- Upper jaw of the clamp that holds four quadcopter arms; a stack of circuit boards stands over it.
- From the frame centre (x forward, y left, mm), M3 screws come up from below at (±38.5, ±43) and (±15.25, ±15.25). Each is tightened to 1.2 N m, with no room for a spanner on top.
- The inner four screws run on upward to carry the boards. The outer four are 14 long under the head and shouldn't stick out above.
- Beneath it lie the arms, 7 thick, then a lower jaw 3 thick.
- Posts 5 across pass at (±48.5, ±21.5).
- Each motor, at (±136, ±160), lifts with 35 N.
- Vibration throughout. No carbon-fibre sheet is available.
- Yearly need: 500.

With no spanner above, the threads have to stay in the plate. Eight broaching nuts are pressed into 4.22 mm seats from the top, so each screw pulls its nut's head down onto the plate.

The plate is routed from 2.5 mm phenolic laminate. That covers the nut's 1.53 mm shank, and the 14 mm outer screws end flush: 3 + 7 + 2.5 + 1.5.

Its outline is a short X with a lobe over each arm root, and it stays about 8 mm clear of the posts. The narrowest section, along the centre line, is 43 x 2.5 mm. Two motors on one side push 2 x 35 x 160 / 9.75 = 1,149 N through it, or 11 MPa, so the plate could be thinner than the lower jaw.

The weak spot is under the nut heads: 2,000 N on 10.3 mm² is 194 MPa. Whether the clamp stays tight is to be tested.

CAD program (FreeCAD, mm):

```python
"""Middle plate. Upper jaw of the arm clamp; it carries the eight press nuts."""

import math

import FreeCAD as App
import Part
from FreeCAD import Vector

MIDDLE_T = 2.5
NUT_SEAT_D = 4.22
ARM_SCREW = (38.5, 43)
STACK = 30.5
WAIST = (15, 31)  # corner between the clamp's side and an arm
CROTCH = (21.5, 5.5)  # corner between the clamp's end and an arm
MIDDLE_LOBE = [(*WAIST, 2), (32, 51, 3), (41.5, 51.5, 3), (47, 45.5, 3), (47, 37, 3), (*CROTCH, 2)]


def both_sides(x, y):
    return [(x, y), (x, -y)]


def four_corners(x, y):
    return both_sides(x, y) + both_sides(-x, y)


def with_right_half(corners):
    """A whole outline from its left half."""
    return corners + [(x, -y, r) for x, y, r in reversed(corners)]


def aft(corners):
    """The same corners, mirrored to the rear."""
    return [(-x, y, r) for x, y, r in reversed(corners)]


def rounded(corners):
    """A face through the corners, each rounded by its own radius."""
    points = [Vector(x, y, 0) for x, y, r in corners]
    arcs = []
    for i, (x, y, r) in enumerate(corners):
        corner = points[i]
        back = (points[i - 1] - corner).normalize()
        ahead = (points[(i + 1) % len(points)] - corner).normalize()
        half = back.getAngle(ahead) / 2
        setback = r / math.tan(half)
        inward = (back + ahead).normalize()
        arcs.append((
            corner + back * setback,
            corner + inward * (r / math.sin(half) - r),
            corner + ahead * setback,
        ))

    edges = []
    for i, (start, middle, end) in enumerate(arcs):
        edges.append(Part.Arc(start, middle, end).toShape())
        edges.append(Part.LineSegment(end, arcs[(i + 1) % len(arcs)][0]).toShape())
    return Part.Face(Part.Wire(edges))


ARM_SCREWS = four_corners(*ARM_SCREW)
STACK_SCREWS = four_corners(STACK / 2, STACK / 2)

plate = rounded(with_right_half(aft(MIDDLE_LOBE) + MIDDLE_LOBE)).extrude(Vector(0, 0, MIDDLE_T))
holes = [
    Part.makeCylinder(NUT_SEAT_D / 2, MIDDLE_T + 2, Vector(x, y, -1))
    for x, y in ARM_SCREWS + STACK_SCREWS
]

result = plate.cut(holes)
Part.show(result)
```
